Inside a robot's nodding head, one frame must join the tilt fork to everything else. Measure from the middle of the tilt axis. The fork's flat top lies 35 mm up, with four M3 threads on a rectangle 20 mm across by 12 mm front to back. A display of 150 g needs its back 44 mm ahead and its middle 74 mm up; its threads are on 120 × 36 mm, and a controller of 70 × 36 × 10 mm sticks out behind. The head shells clamp the frame from both sides, the front one in the plane of the display's back, at 87 mm left and right, 56 and 106 mm up, and the front one also at 50 mm left and right, 122 mm up. A small microphone board needs two M3 threads, 74 mm apart, 119 mm up. The head weighs 0.9 kg, and the drive can push 8 N·m against a held head. Sixty a year.

Everything bolts to either a level face or one upright plane, so an L of sheet covers it: laser cut, bent once, tapped in a jig. I choose 5052-H32, which bends well and keeps the head light.

The sheet is 3 mm thick. If someone holds the head, 8 N·m bends the foot beside the fork. Counting only a strip 50 mm wide, that is 8,000 / 75 = 107 MPa, against a yield of about 190. The same 3 mm gives the microphone's M3 screws six turns.

The foot is 120 mm wide. The upright widens to 188 mm to reach the shells' screws. A window of 72 × 38 mm lets the display's controller through, so the display lies flat on the plate. The holes for the shells' side screws are 3.6 mm, to take up scatter between the shells.

The model, in build123d:

```python
"""Head bracket. The origin is on the floor under the robot, 1256 mm below the middle of the tilt axis; ahead is -y."""

from build123d import *

CLEAR = {2: 2.4, 2.5: 2.9, 3: 3.4, 4: 4.5, 5: 5.5, 6: 6.6, 8: 9}  # ISO 273 medium
TILT_Z = 1256  # height of the tilt axis
FORK_W = 22
HEAD_FORK_RISE = 35
HEAD_FORK_SCREWS = (12, 20)
SCREEN_Z = 1330
DISPLAY_HOLES = (120, 36)
HEAD_PLATE_Y, HEAD_PLATE_T, HEAD_PLATE_W, HEAD_PLATE_FOOT, HEAD_PLATE_TOP = -44, 3, 188, 120, 1384
HEAD_SCREWS, HEAD_SCREW_HOLE = [(x, z) for x in (-87, 87) for z in (1312, 1362)], 3.6  # ISO 273 coarse
BROW_SCREWS = [(-50, 1378), (50, 1378)]
DISPLAY_BOARD = (70, 36, 10)
MIC_Z = 1375
MIC_SCREW_X = 37
Y = Vector(0, 1, 0)
Z = Vector(0, 0, 1)
STAND = (Align.CENTER, Align.CENTER, Align.MIN)
SIDES = (1, -1)


def facing(at, way, x=None):
    """The place at a point whose z looks along way."""
    return Location(Plane(origin=at, z_dir=way, x_dir=x))


def corners(dx, dy, z=0, at=(0, 0)):
    return [Vector(at[0] + i * dx / 2, at[1] + j * dy / 2, z) for i in SIDES for j in SIDES]


def pairs(x, y, z=0):
    """A point and its mirror image across the robot's middle."""
    return [Vector(s * x, y, z) for s in SIDES]


def boss(places, d, length, way=Z, mode=Mode.ADD):
    with Locations(*[facing(p, way) for p in places]):
        Cylinder(d / 2, length, align=STAND, mode=mode)


def hole(places, d, depth, way=-Z):
    boss(places, d, depth, way, Mode.SUBTRACT)


def outline(points, plane=Plane.XZ, rounded=False):
    """A polygon. A third number at a corner is its chamfer, or its radius if rounded."""
    with BuildSketch() as sketch:
        Polygon(*[p[:2] for p in points], align=None)
        for p in (p for p in points if len(p) > 2):
            (fillet if rounded else chamfer)(sketch.vertices().sort_by_distance((*p[:2], 0))[0], p[2])
    return Sketch([plane * Face(sketch.face().outer_wire())])


def panel(size, plane, at=(0, 0)):
    """A rectangle of width, height and corner radius."""
    with BuildSketch(plane) as sketch:
        with Locations(at):
            RectangleRounded(*size)
    return sketch.sketch


def across(y):
    """The upright plane at y, seen from the front."""
    return Plane.XZ.offset(-y)


def folded(points, t, plane, radius=None):
    """The section of a bent sheet from its middle line; the inside radius equals the thickness, unless it is given."""
    with BuildSketch(plane) as sketch:
        with BuildLine():
            FilletPolyline(*points, radius=(radius or t) + t / 2)
            offset(amount=t / 2, side=Side.BOTH, kind=Kind.INTERSECTION)
        make_face()
        for end, before in ((points[0], points[1]), (points[-1], points[-2])):
            way = (Vector(end) - Vector(before)).normalized()
            with Locations(Vector(end) + way * t):
                Rectangle(2 * t, 2 * t, mode=Mode.SUBTRACT)
    return sketch.sketch


def on_y(points, y):
    return [Vector(p.X, y, p.Y) for p in points]


HEAD_FOOT = TILT_Z + HEAD_FORK_RISE


def head_screws(points, y):
    return [Vector(x, y, z) for x, z in points]


def display_screws(y):
    return on_y(corners(*DISPLAY_HOLES, at=(0, SCREEN_Z)), y)


half, foot, y, t = HEAD_PLATE_W / 2, HEAD_PLATE_FOOT / 2, HEAD_PLATE_Y, HEAD_PLATE_T
right = [(foot, HEAD_FOOT - 1), (foot, HEAD_FOOT + 12, 2), (half, HEAD_FOOT + 12, 4), (half, HEAD_PLATE_TOP, 14)]
with BuildPart() as piece:
    extrude(folded([(FORK_W / 2, HEAD_FOOT + t / 2), (y + t / 2, HEAD_FOOT + t / 2), (y + t / 2, HEAD_PLATE_TOP + 1)], t, Plane.YZ), half + 1, both=True)
    extrude(outline(right + [(-p[0], *p[1:]) for p in right[::-1]], rounded=True), -2 * y, both=True, mode=Mode.INTERSECT)
    extrude(panel((DISPLAY_BOARD[0] + 2, DISPLAY_BOARD[1] + 2, 3), across(y), (0, SCREEN_Z)), -t, mode=Mode.SUBTRACT)
    hole(head_screws(HEAD_SCREWS, y), HEAD_SCREW_HOLE, t, Y)
    hole(head_screws(BROW_SCREWS, y) + display_screws(y), CLEAR[3], t, Y)
    hole(pairs(MIC_SCREW_X, y, MIC_Z), 3, t, Y)
    hole(corners(*HEAD_FORK_SCREWS[::-1], HEAD_FOOT), CLEAR[3], t, Z)

result = piece.part
```
